The pod base carries a drone's motor at the end of its arm and houses and cools the speed controller. We need 1800 a year.

Datum: rotor axis, arm axis height, x outward.

- Motor flange: 89 across, face at z −0.5, spigot 66.2 down to −2.3; M3 threads at radius 38.5, at 45°, 140°, 220° and 315°.
- Arm: 40 mm tube ending at x −49. The upper clamp half has M3 screws at x −78 and −90, y ±26.
- Controller: round board, 78 across, cut away to a 7 mm radius round each flange screw, three M3 at (0, ±33) and (35, 0); hot area 20 × 38 round x 18, on a 1.5 mm pad; phase sockets soldered in at (18.6, 0) and (18.6, ±13).
- Below: lamp with a 5 mm stem at x −37.5; on some pods a spray rod on M3 at (−15, ±13).
- Two 4.5 mm leads and a signal lead enter from the tube.

Lift is 147 N, torque 5.5 N m. Spray from all sides.

The part is a bowl, a heat sink and half a tube clamp at once. At 1800 a year I die-cast it in A380, drill it and paint it.

The bowl is 90 mm across with 2.5 mm walls and 2° of draft. Its rim is unbroken, so the motor's flange can seal on it. Four inner bosses take the flange screws from below, and their inner sides centre the 66.2 mm spigot.

Three bosses hold the board at z −18.5. Under its hot area a raised seat stands 1.2 mm below the board, which squeezes the 1.5 mm pad by a fifth. The seat is relieved under the phase sockets' solder joints.

Toward the arm a saddle of 3 mm wall holds 57 mm of tube, with ears 6 mm thick for the clamp's threads. Full lift bends it there with 147 × 84 mm = 12 N m.

Leads enter through a 14 mm hole for a rubber seal. A 2.5 mm drain in the floor and a weep hole behind the tube let condensate out.

The spray rod's two M3 holes go through the floor, so I drill them only in the pods that take a rod and leave the bosses solid in the rest. Drilled in every pod, they would stand open to the spray where no rod hangs, 0.8 mm under the live board. One die casts both kinds. The program builds the pod without a rod; `has_rod = True` adds the two holes.

The part in CadQuery (millimetres):

```python
"""Pod base. Its rim is unbroken, and takes the stator carrier on flange sealant."""

import math
import cadquery as cq

TUBE_D = 40
SPLIT = 0.5  # half the gap between a clamp and its saddle
M3_CLEAR = 3.4
WAY_W = 18  # the neck toward the arm is 7 wider than this
CLAMP_L = 57
CLAMP_R = 23
CAST_ROUND = 0.6
CLAMP_SCREWS = [(x, y) for x in (29, 41) for y in (-26, 26)]  # from the tube's end
EAR_L = 24
EAR_W = 60
CROSS_X = 35
POD_R, POD_Z, POD_WALL, POD_DRAFT, TUBE_END = 45, -24, 2.5, 2, -49
POD_ROUND, TROUGH_END = 4, -45.4
CARRIER_SCREW_R, CARRIER_SCREW_Z, CARRIER_SCREW_ANGLES = 38.5, -8.5, (45, 140, 220, 315)  # uneven, so that the motor fits one way only
ESC_R = 39
ESC_Z = -18.5
ESC_SCREWS = [(0, -33), (0, 33), (35, 0)]
PHASE_PADS = [(18.6, y) for y in (-13, 0, 13)]
HEAT_PAD, HEAT_PAD_X, HEAT_SEAT_Z, SOLDER_RELIEF_R = (20, 38, 1.5), 18, ESC_Z - 1.2, 4  # under the bridges, on a raised seat
CABLE_SEAL_D, CABLE_SEAL_Z, DRAIN_AT, DRAIN_D, WEEP_AT = 14, -10, (-14, 28), 2.5, (-47.6, -19.6)
LAMP_X, LAMP_STEM_X, LAMP_STEM, ROD_X, ROD_SCREW_Y = -44, -37.5, 5, -15, 13


def polar(radius, angle):
    return radius * math.cos(math.radians(angle)), radius * math.sin(math.radians(angle))


CARRIER_SCREWS = [polar(CARRIER_SCREW_R, angle) for angle in CARRIER_SCREW_ANGLES]


def barrel(radius, x0, x1):
    """A cylinder along x."""
    return cq.Workplane("YZ", origin=(x0, 0, 0)).circle(radius).extrude(x1 - x0)


def drafted(x0, x1, width, z0, z1, draft, radius=0.0):
    """A block along x that narrows from z0 toward z1."""
    plan = cq.Sketch().rect(x1 - x0, width)
    if radius:
        plan = plan.vertices().fillet(radius)
    foot = cq.Plane(((x0 + x1) / 2, 0, z0), (1, 0, 0), (0, 0, z1 - z0))
    return cq.Workplane(foot).placeSketch(plan).extrude(abs(z1 - z0), taper=draft)


def pin(radius, z0, z1, draft):
    """A round boss or core pin that narrows from z0 toward z1."""
    high = abs(z1 - z0)
    tip = radius - high * math.tan(math.radians(draft))
    return cq.Solid.makeCone(radius, tip, high, cq.Vector(0, 0, z0), cq.Vector(0, 0, math.copysign(1, z1 - z0)))


def pins(places, radius, z0, z1, draft):
    one = pin(radius, z0, z1, draft)
    return cq.Workplane("XY").pushPoints(places).eachpoint(lambda loc: one.moved(loc), True)


POD_EARS = [(TUBE_END - x, y) for x, y in CLAMP_SCREWS]
ROD_SCREWS = [(ROD_X, -ROD_SCREW_Y), (ROD_X, ROD_SCREW_Y)]
POD_EAR_T = 6
drilled = True
has_rod = False  # True for the pods that take a spray rod; in the rest its bosses stay solid, to keep the spray out

floor, mouth = POD_Z + POD_WALL, TUBE_END - CLAMP_L

# for the speed controller
room = cq.Workplane(obj=pin(POD_R - POD_WALL, -SPLIT, floor, POD_DRAFT))
room = room.cut(pins(CARRIER_SCREWS, 6, floor, -SPLIT, POD_DRAFT))
room = room.edges().filter(lambda e: e.BoundingBox().zlen > 10 and e.geomType() != "LINE").fillet(1.5)
room = room.faces("<Z").edges().fillet(1.2)

# for the tube
trough = barrel(TUBE_D / 2, mouth - 2, TROUGH_END + 1).intersect(drafted(mouth - 20, TROUGH_END, 70, 0, -30, 1))
trough = trough.edges().filter(lambda e: e.Center().x > TUBE_END and e.Center().z < -1).fillet(CAST_ROUND)

base = cq.Workplane(obj=pin(POD_R, -SPLIT, POD_Z, POD_DRAFT)).faces("<Z").edges().fillet(POD_ROUND)
base = base.union(barrel(CLAMP_R, mouth - 1, -30).intersect(drafted(mouth, -20, 70, -SPLIT, -30, 1.5)))
base = base.union(drafted(LAMP_X - 14, -30, WAY_W + 7, -SPLIT, POD_Z, POD_DRAFT, 5))  # neck, with the lamp's seat
ear_x0, ear_x1 = TUBE_END - CROSS_X - EAR_L / 2, TUBE_END - CROSS_X + EAR_L / 2
base = base.union(drafted(ear_x0, ear_x1, EAR_W, -SPLIT, -SPLIT - POD_EAR_T, 3, 4))
# where the ears meet the clamp's barrel
base = base.edges(
    cq.selectors.BoxSelector((ear_x0, -CLAMP_R, -SPLIT - POD_EAR_T - 1), (ear_x1, CLAMP_R, -SPLIT - 1))
).fillet(CAST_ROUND)
base = base.cut(room).cut(trough)
base = base.union(pins(ESC_SCREWS, 4.2, floor, ESC_Z, 5)).union(pins(ROD_SCREWS, 4.2, floor, ESC_Z - 0.8, 5))
base = base.union(
    drafted(HEAT_PAD_X - HEAT_PAD[0] / 2 - 1, HEAT_PAD_X + HEAT_PAD[0] / 2 + 1, HEAT_PAD[1] + 2, floor, HEAT_SEAT_Z, 15, 3)
)
inside = base.faces("|Z").filter(lambda f: abs(f.Center().z - floor) < 0.01).val()
base = base.newObject([e for wire in inside.innerWires() for e in wire.Edges()]).fillet(CAST_ROUND)
base = base.cut(pins(PHASE_PADS, SOLDER_RELIEF_R, HEAT_SEAT_Z, floor, 30))  # 3 mm of room under the phase sockets' solder joints
base = base.cut(pins(CARRIER_SCREWS, 3.6, POD_Z, CARRIER_SCREW_Z, 2))
if drilled:
    base = base.pushPoints(CARRIER_SCREWS).hole(M3_CLEAR)
    base = base.pushPoints(ESC_SCREWS + (ROD_SCREWS if has_rod else []) + POD_EARS).hole(3)
    base = base.pushPoints([(LAMP_STEM_X, 0)]).hole(LAMP_STEM)
    base = base.pushPoints([DRAIN_AT]).hole(DRAIN_D)  # for condensate, clear of the rod mount and the lamp
    base = base.cut(barrel(CABLE_SEAL_D / 2, TUBE_END, -ESC_R).translate((0, 0, CABLE_SEAL_Z)))
    # drains the room behind the tube
    weep = cq.Workplane("XZ", origin=(WEEP_AT[0], 0, WEEP_AT[1])).circle(DRAIN_D / 2).extrude(CLAMP_R, both=True)
    base = base.cut(weep)

result = base
```
